A toothed belt inside the robot's elbow housing is fitted, tensioned and inspected through a window in the housing's side. Please design what closes that window in service.

From the window's centre: the opening is 34 mm wide and 70 mm high with 8 mm corner radii, in a flat painted face. There are two M5 threads on its upright centre line, 44 mm above and below the centre. The housing's rear edge lies 29 mm to one side.

The belt room is dry, so nothing has to be held in; the job is to keep fingers, dust and weld spatter out. The fitter opens it with one hex key at each belt check. There is no load beyond a knock from a tool. We build 150 robots a year, with one window each.

With no grease or pressure behind it, a flat sheet without a gasket is enough. I cut it by laser from 2 mm DC01 and powder coat it against the booth's fume.

At 46 × 104 mm it laps the opening by 6 mm at the sides and 17 mm at the ends, where the screws are. It ends 23 mm from the centre, inside the housing's edge. Two Ø5.5 holes take M5 button-head screws, which stand little proud of the sheet. The holes sit 8 mm from the ends, and the corners are rounded by 8 mm so that nothing catches a sleeve or a hose.

CAD program (CadQuery, mm):

```python
"""Belt lid, drawn in its place on the elbow housing: the origin lies on the elbow's axis, x runs forward and z up.
The window's centre is at (-36, -135, 175), and the lid's outside looks toward -y."""

import cadquery as cq

CLEARANCE = {3: 3.4, 4: 4.5, 5: 5.5, 6: 6.6, 8: 9, 10: 11, 12: 13.5, 16: 17.5, 20: 22}

ELBOW_FAR = -135
BELT_WINDOW_FACE = cq.Workplane("XZ", origin=(-36, ELBOW_FAR, 175))
BELT_LID_T = 2
BELT_LID_SCREWS = ((0, -44), (0, 44))

lid = (
    BELT_WINDOW_FACE
    .rect(46, 104)
    .extrude(BELT_LID_T)
    .edges("|Y")
    .fillet(8)
)
lid = lid.cut(BELT_WINDOW_FACE.pushPoints(BELT_LID_SCREWS).circle(CLEARANCE[5] / 2).extrude(BELT_LID_T))

result = lid
```
